Where a fishing rod's foam foregrip ends, this piece covers the foam's front face and leads down to the slim blank. The foam's face is the datum: it is 41 mm across, and the blank inside it measures 16.82 mm, narrowing by 0.011 mm per mm towards the tip. A thread binding, 18.1 mm across once it reaches full thickness, starts directly in front of the piece. The first line guide's foot begins 151 mm ahead of the datum. Assembly is from the tip, onto wet epoxy. The rod lives in salt spray and sun and gets laid down on decks; 300 pieces a year.

Sun, salt and knocks on deck call for a tough plastic that keeps its surface, so this is ASA, turned from 45 mm bar and polished.

The rear rim is 42 mm across and stands 0.5 mm proud of the foam all round, which shields the foam's edge. Over 44 mm the outline falls to 19.6 mm, just above the thread binding. The shoulder is rounded to 35 mm and the hollow in front of it to 12 mm, so a hand or a loose line slides over them without catching. The rims at the two ends are rounded too, because square ones would catch: the rear one would stand 0.5 mm above the foam, the front one about 0.75 mm above the thread binding. The rear rim's rounding of 0.5 mm starts level with the foam. The front rim's is 0.8 mm and starts level with the binding at its full thickness; 0.5 mm there would leave a square step of about 0.3 mm. The front face keeps about 0.75 mm of its wall flat.

The bore tapers from 17.12 to 16.63 mm, which is the blank plus 0.3 mm for epoxy. Just behind the front rim's rounding the wall is still about 1.5 mm thick, enough to turn cleanly and not chip easily.

The model, in CadQuery:

```python
"""Front cone."""

import cadquery as cq

GLUE = 0.3  # play on the diameter of an epoxied seat
FERRULE_L = 93
BLANK_END = 1476
BLANK_D = 20.5
BLANK_TIP_D = 5.2
TAPER = (BLANK_D - BLANK_TIP_D) / (BLANK_END - FERRULE_L) / 2
REAR_CONE = [(0, 15.5), (11, 20.3, 40), (31, 21)]
REAR_GRIP = [(0, 21), (12, 18.3, 60), (77, 16.4, 900), (143, 16.8)]
BAND = [(0, 17), (2, 19, 3), (15, 19, 3), (17, 17)]
FRONT_GRIP = [(0, 18), (85, 22, 500), (142, 20.5)]
FRONT_CONE = [(0, 21, 0.5), (19, 20.5, 35), (39, 10.3, 12), (44, 9.8, 0.8)]  # both rims are rounded, so as not to catch
REAR_GRIP_AT = FERRULE_L + REAR_CONE[-1][0]
BAND_AT = REAR_GRIP_AT + REAR_GRIP[-1][0]
FRONT_GRIP_AT = BAND_AT + BAND[-1][0]
FRONT_CONE_AT = FRONT_GRIP_AT + FRONT_GRIP[-1][0]


def outline(corners):
    """A sketch through the corners, each rounded to its own radius."""
    points = [c[:2] for c in corners]
    sketch = cq.Sketch().polygon([*points, points[0]])
    for x, y, radius in (c for c in corners if len(c) == 3):
        sketch = (
            sketch.reset()
            .vertices(cq.selectors.NearestToPointSelector((x, y, 0)))
            .fillet(radius)
        )
    return sketch.reset()


def blank_r(x):
    return BLANK_D / 2 - TAPER * (x - FERRULE_L)


corners = FRONT_CONE
at = FRONT_CONE_AT
play = GLUE

length = corners[-1][0]
profile = outline([(0, blank_r(at) + play / 2), *corners, (length, blank_r(at + length) + play / 2)])

result = cq.Workplane("XY").placeSketch(profile).revolve(360, (0, 0, 0), (1, 0, 0))
```
